- Closes the open end of a small housing on a robot tool, which holds air and sensor joints.
- Datum: centre of the open end; a toward the gripper, b across, depth measured into the housing.
- Housing end: a = −34 to 34, b = −36 to 36; the opening is 46 x 60 mm.
- Gripper: mounted on the face at a = 34, starting 18 mm from the open end.
- M3 threads in that same face, 7 mm from the open end, at b = ±28.
- The joints inside are reached now and then, with the gripper in place.
- Handled by learners; room air, no sealing asked.
- 300 wanted a year.

The threads are in the gripper's face, not the open end, so the cover must reach round the corner. It is an L: a 10 mm plate over the opening and a lip, 3 mm thick and 14 mm long, under the housing. The lip ends 4 mm short of the gripper, so the cover comes off without touching it.

Two M3 screws through the lip hold it. The face that learners see and touch has no screws, and its two long outer edges are rounded 3 mm.

The plate is 84 x 72 mm: flush with the housing across, 3 mm past it at the lip, and 13 mm past it at the other end.

Plate and lip are milled in one piece from aluminium plate, so there is no joint to align. It is then tumbled and powder coated.

The model, in CadQuery:

```python
"""Housing front. The centre of the housing's open end lies at X = 78, Y = -143, Z = 0; a runs along +X, b along Z and depth along +Y."""

import cadquery as cq

CLEARANCE = {3: 3.4, 4: 4.5, 5: 5.5, 6: 6.6, 8: 9, 10: 11}

SHELF_X = (26, 44)
HOUSING_X, HOUSING_Y, HOUSING_W = (SHELF_X[1], 112), (-143, -70), 72
FRONT_T, FRONT_TOP, FRONT_LIP, FRONT_R = 10, 31, (3, 14), 3
FRONT_SCREW_D, FRONT_SCREWS = 3, [(0, -28), (0, 28)]

bottom, back = HOUSING_X[1], HOUSING_Y[0]

front = (
    cq.Workplane("XY", origin=(FRONT_TOP, back - FRONT_T, 0))
    .box(bottom + FRONT_LIP[0] - FRONT_TOP, FRONT_T, HOUSING_W, centered=(False, False, True))
    .edges("|X and <Y")
    .fillet(FRONT_R)
)

lip = cq.Workplane("XY", origin=(bottom, back, 0)).box(
    FRONT_LIP[0], FRONT_LIP[1], HOUSING_W, centered=(False, False, True)
)

# The clearance holes
holes = (
    cq.Workplane("YZ", origin=(bottom - 1, back + 7, 0))
    .pushPoints(FRONT_SCREWS)
    .circle(CLEARANCE[FRONT_SCREW_D] / 2)
    .extrude(FRONT_LIP[0] + 2)
)

result = front.union(lip).cut(holes)
```
